A drone's slide-in battery has an open-topped ABS case, 32.8 x 70 mm with 1.1 walls and 1.5 corner radii, that needs closing for good, 200,000 a year. Measured down from its rim and back from its front: the front wall has a notch 12.2 wide over a socket whose top is 2.3 down, and the rear wall one of 9.8 over a charging socket, which is 5.8 down at its body (63.8 to 68.7 back) and 6.3 down in the groove that straddles the wall. The cell, 30 wide, starts 14.3 back, lies 1.1 below the rim and needs that room to swell; it must not slide forward onto the charger's board, which ends 13.3 back, loses 0.3 W and needs air, and leads cross between them within 4 of the centreline and beyond 12. The tunnel's roof is 1.3 above the rim.

With 1.3 mm under the tunnel's roof, the lid is a flat plate 1.1 mm thick. It is ABS like the case, so the two can be cemented, and its underside stays flat over the cell to leave the full 1.1 mm for swelling.

Everything else hangs from that underside and draws straight out of the mould. A tongue 2.2 mm deep fills the front notch. One of 6.2 mm drops into the charging socket's groove, and a rib 5.7 mm deep stands over the socket's body; both stop 0.1 mm above it, so the socket can't lift when a cable is pushed in.

Two ribs, 3 mm deep and 0.2 mm ahead of the cell, keep it off the board. They lie between 6 and 11.7 mm from the centreline, which leaves the leads their ways. Two slots of 14 x 1.6 mm over the charger let its heat out. The upper edge has a 0.4 mm chamfer.

The part in CadQuery (millimetres):

```python
"""Battery lid. Its tongues close the notches over the two sockets; two ribs lie before the cell.

The case's rim is at z = 37.1, with z up, and its front at y = -13, with y running back.
"""

import cadquery as cq

THIN = 1.1
DRAFT = 1
BELLY_VENT_W, BELLY_VENT_L, BELLY_VENT_PITCH = 1.6, 7, 4
PACK_VENTS = (-6, 8)
PACK_X = 16.4
PACK_Y = (-13, 57)
PACK_Z = (23.9, 38.2)
CELL_Y = 1.3
RIB_X = (10.6, 11.7)
PLUG_X = 6
PLUG_Z = (29.8, 34.8)
PACK_RIM = PACK_Z[1] - THIN
USB_X = 4.8
USB_Y = 50.8
USB_Z = (26.3, 31.3)


def prism(x0, x1, y0, y1, z0, z1, draft=DRAFT):
    """A rectangle extruded from z0 to z1; it narrows by the draft."""
    return (
        cq.Workplane("XY", origin=((x0 + x1) / 2, (y0 + y1) / 2, z0))
        .rect(x1 - x0, y1 - y0)
        .extrude(z1 - z0, taper=draft)
    )


def pack_plan():
    return cq.Sketch().rect(2 * PACK_X, PACK_Y[1] - PACK_Y[0]).vertices().fillet(1.5)


def pack_vents(z):
    """Two slots through the lid, for the charger's air and its lamp's light; z is the height of the lid's underside."""
    return (
        cq.Workplane("XY", origin=(0, 0, z - 1))
        .pushPoints([(0, PACK_VENTS[0] + k * BELLY_VENT_PITCH) for k in range(2)])
        .rect(2 * BELLY_VENT_L, BELLY_VENT_W)
        .extrude(THIN + 2)
        .edges("|Z")
        .fillet(0.7)
    )


start = PACK_RIM + 0.1
lid = (
    cq.Workplane("XY", origin=(0, sum(PACK_Y) / 2, PACK_RIM))
    .placeSketch(pack_plan())
    .extrude(THIN, taper=DRAFT)
    .faces(">Z")
    .edges()
    .chamfer(0.4)
)
plug_tongue = prism(-PLUG_X + 0.05, PLUG_X - 0.05, PACK_Y[0] + 0.05, PACK_Y[0] + THIN, start, PLUG_Z[1] + 0.1, 0.6)
usb_tongue = prism(-USB_X + 0.05, USB_X - 0.05, PACK_Y[1] - THIN - 0.1, PACK_Y[1] - 0.05, start, USB_Z[1] - 0.4, 0.6)
cell_rib = prism(PLUG_X, RIB_X[1], CELL_Y - 1.3, CELL_Y - 0.2, start, PACK_RIM - 3)
usb_rib = prism(-0.55, 0.55, USB_Y + 0.2, PACK_Y[1] - 0.6, start, USB_Z[1] + 0.1, 0.6)

result = (
    lid.union(plug_tongue)
    .union(usb_tongue)
    .union(cell_rib)
    .union(cell_rib.mirror("YZ"))
    .union(usb_rib)
    .cut(pack_vents(PACK_RIM))
)
```
